One gear is wanted for three successive places in a toy's reduction, so that a child can't mix them up. Axial places are from the plane where its large and small teeth meet, plus toward the large ones.

1. It turns freely on a fixed 2.0 mm round pin in two places, and in the third on a turning hexagon shaft, 1.8 across flats and 2.08 over its corners.
2. Each place steps the speed down by 3.33 to the next, at 10.4 mm centres, with module 0.4 and 20 degrees.
3. One is driven by an 8-tooth pinion, shift +0.3, at 9.6 centres.
4. Driving teeth cover -0.3 to 1.9; driven wheels lie between -2.3 and -0.7.
5. Thrust faces stand at -2.8 and 1.4.
6. The last gear drives a wheel of 8 mm pitch radius with up to 7 mN·m on it. Speeds reach 2,500 rpm, dry.
7. 600,000 a year.

Centres of 10.4 at module 0.4 make 52 teeth, and a step of 3.33 splits them into 40 and 12. The bore is 2.14, so it runs on the round pin with 0.14 of play and on the hexagon's corners with 0.06.

The small end limits the tooth count. With 12 teeth and a shift of +0.3, the root radius is 2.02, which leaves 0.95 mm of wall round the bore. Eight teeth would leave 0.15. The wheel takes -0.3 to keep the centres.

The wheel's face is 1.2 mm and the pinion's 2.6, 3.8 in all, which leaves 0.4 of float between the thrust faces. The worst tooth force is 7 mN·m / 8 mm = 0.9 N, or about 6 MPa at the root over 1.2 mm of face, low for acetal.

I mould it in one piece. The gate sits in a well 0.4 deep at 5.4 mm radius, so its stub can't rub.

CAD program (FreeCAD, mm):

```python
"""Compound gear."""

import math

import FreeCAD as App
import Part
from FreeCAD import Vector

MODULE = 0.4
WHEEL_TEETH = 40
PINION_TEETH = 12
SHIFT = 0.3  # plus on pinions, minus on wheels
BACKLASH = 0.04  # off each tooth
WHEEL_FACE = 1.2
PINION_FACE = 2.6
GEAR_BORE = 2.14  # runs on the round pins and on the corners of the hexagon
GATE_WELL = (5.4, 2.6, 0.4)  # sinks the gate's stub in a wheel, clear of all thrust faces: radius of its place, diameter, depth


def lean(height, draft):
    return abs(height) * math.tan(math.radians(draft))


def socket(d, mouth, floor, lead=0.3):
    """The room of a hole with a lead-in at its mouth."""
    bore = Part.makeCylinder(d / 2, mouth - floor, Vector(0, 0, floor))
    funnel = Part.makeCone(d / 2, d / 2 + lead + 0.1, lead + 0.1, Vector(0, 0, mouth - lead))
    return bore.fuse(funnel)


def teeth(module, count, shift, z=0):
    """An involute gear of 20 degrees with a tooth on +X."""
    pitch, pressure = module * count / 2, math.radians(20)
    base, tip, root = pitch * math.cos(pressure), pitch + module * (1 + shift), pitch - module * (1.25 - shift)
    half = (module * (math.pi / 2 + 2 * shift * math.tan(pressure)) - BACKLASH) / (2 * pitch) + math.tan(pressure) - pressure

    def flank(radius, side, tooth):
        roll = math.acos(min(base / radius, 1))
        angle = 2 * math.pi * tooth / count + side * (half - math.tan(roll) + roll)
        return Vector(radius * math.cos(angle), radius * math.sin(angle), z)

    low, edges = max(root, base), []
    for k in range(count):
        rise, fall = ([flank(r, side, k) for r in (low, (low + tip) / 2, tip)] for side in (-1, 1))
        edges += [Part.Arc(*rise).toShape(), Part.makeLine(rise[2], fall[2]), Part.Arc(*fall[::-1]).toShape()]
        gap = [fall[0], *([flank(root, 1, k), flank(root, -1, k + 1)] if root < base else []), flank(low, -1, k + 1)]
        edges += [Part.makeLine(a, b) for a, b in zip(gap, gap[1:])]
    return Part.Face(Part.Wire(edges))


def gate_well():
    radius, d, depth = GATE_WELL
    return Part.makeCone(d / 2, d / 2 - lean(depth, 20), depth, Vector(radius, 0, WHEEL_FACE), Vector(0, 0, -1))


wheel = teeth(MODULE, WHEEL_TEETH, -SHIFT).extrude(Vector(0, 0, WHEEL_FACE))
pinion = teeth(MODULE, PINION_TEETH, SHIFT).extrude(Vector(0, 0, -PINION_FACE))
gear = wheel.fuse(pinion).removeSplitter()
gear = gear.cut(socket(GEAR_BORE, WHEEL_FACE, -PINION_FACE))
gear = gear.cut(gate_well())

result = gear.removeSplitter()
Part.show(result)
```
